The upper end of a robot arm's spring balancer hangs on a pivot, and this part joins the two. Take the pivot's axis and the middle of its spherical roller bearing (80 mm outside, 28 mm wide) as datum: a rectangular tube of 200 × 90 mm butts against the part 45 mm away, and four M10 tie rods beside the springs, 85 mm to each side of the axis and, along it, 30 mm to each side of the middle, pull it onto the tube. The pivot's shaft, 50 mm thick up to the bearing, comes in from the arm's side, and a sealing cap of 80 mm closes the bore on the outer side. The springs load the joint with up to 15 kN when the arm overruns its range, the balancer swings as the arm moves, it all stands in the rain, and 80 are needed a year.

A bearing housing, a tube cap and four thread bosses are wanted in one light piece, so I sand-cast it in A356. At 80 a year a pattern pays, while milling it from a block would cut most of the metal away.

The outline is 206 mm wide and 94 mm deep, close to the tube's, so the two meet almost flush. The inside is hollow and open at the back, with walls and roof of about 12 mm.

Metal stays where the force runs. A round boss of 51 mm radius leaves 11 mm round the bearing, except toward the tube, where the land cuts it down to 45 − 40 = 5 mm. The springs pull the head toward the tube, so the bearing presses the opposite side of its seat, where the full 11 mm stand. Beside the bearing, the wall facing the tube is 33 mm thick, since the M10 threads go 26 mm deep and their drill 4.5 mm more. At 15 kN the bearing presses its seat with 15,000 / (80 × 28) = 6.7 MPa.

Only two sides are machined: the outer face with the bearing's seat, and the tube's land with its threads.

The model, in CadQuery:

```python
"""Balancer head."""

import math
import cadquery as cq

DRAFT = 1.5  # degrees
RING_FIT = 0.012  # a bearing's rings are this tight: k5 or m5 on the shaft, M6 in the housing
SLEEVE_T = 90
SLEEVE_X = (45, 700)
HEAD_TOP = 155
HEAD_BEARING_W = 28
TIE_RODS = [(y, z) for y in (-85, 85) for z in (-30, 30)]

HEAD_HALF = SLEEVE_T / 2 + 2


def balancer_head_pattern():
    x0, x1 = -HEAD_TOP, SLEEVE_X[0] + 5
    profile = (
        cq.Sketch()
        .rect(x1 - x0, 206)
        .vertices("<X")
        .fillet(34)
        .reset()
        .vertices(">X")
        .fillet(11)
        .reset()
    )
    return (
        cq.Workplane("XY", origin=((x0 + x1) / 2, 0, -HEAD_HALF))
        .placeSketch(profile)
        .extrude(2 * HEAD_HALF + 3, taper=DRAFT)
        .faces(">Z")
        .edges()
        .fillet(7)
    )


def balancer_head_core():
    x0, x1 = -HEAD_TOP + 12, 12
    profile = cq.Sketch().rect(x1 - x0, 182).vertices().fillet(22).reset()
    cavity = (
        cq.Workplane("XY", origin=((x0 + x1) / 2, 0, -HEAD_HALF))
        .placeSketch(profile)
        .extrude(2 * HEAD_HALF - 12, taper=DRAFT)
        .faces(">Z")
        .edges()
        .fillet(8)
    )
    bearing_boss = (
        cq.Workplane("XY", origin=(0, 0, -20))
        .circle(51)
        .extrude(HEAD_HALF + 20, taper=-DRAFT)
        .faces("<Z")
        .edges()
        .fillet(3)
    )
    bore_height = 90 + HEAD_HALF
    bore = (
        cq.Workplane("XY", origin=(0, 0, -HEAD_HALF))
        .circle(31 + bore_height * math.tan(math.radians(DRAFT)))
        .extrude(bore_height, taper=DRAFT)
    )
    return cavity.cut(bearing_boss).union(bore)


head = balancer_head_pattern().cut(balancer_head_core())

# outer face
head = head.cut(
    cq.Workplane("XY", origin=(-52, 0, HEAD_HALF))
    .rect(230, 230)
    .extrude(5)
)

# tube land
head = head.cut(
    cq.Workplane("YZ", origin=(SLEEVE_X[0], 0, 0))
    .rect(230, 120)
    .extrude(10)
)

# bearing 22208
bearing_d = 80 - RING_FIT
head = (
    head.copyWorkplane(cq.Workplane("XY", origin=(0, 0, HEAD_HALF)))
    .pushPoints([(0, 0)])
    .cskHole(bearing_d, bearing_d + 2, 90, depth=HEAD_HALF + HEAD_BEARING_W / 2)
)

# tie rods: M10, 26 deep, in 8.5 pilot holes
head = (
    head.copyWorkplane(cq.Workplane("YZ", origin=(SLEEVE_X[0], 0, 0)))
    .pushPoints(TIE_RODS)
    .cboreHole(8.5, 10, 26, depth=30.5)
)

result = head
```
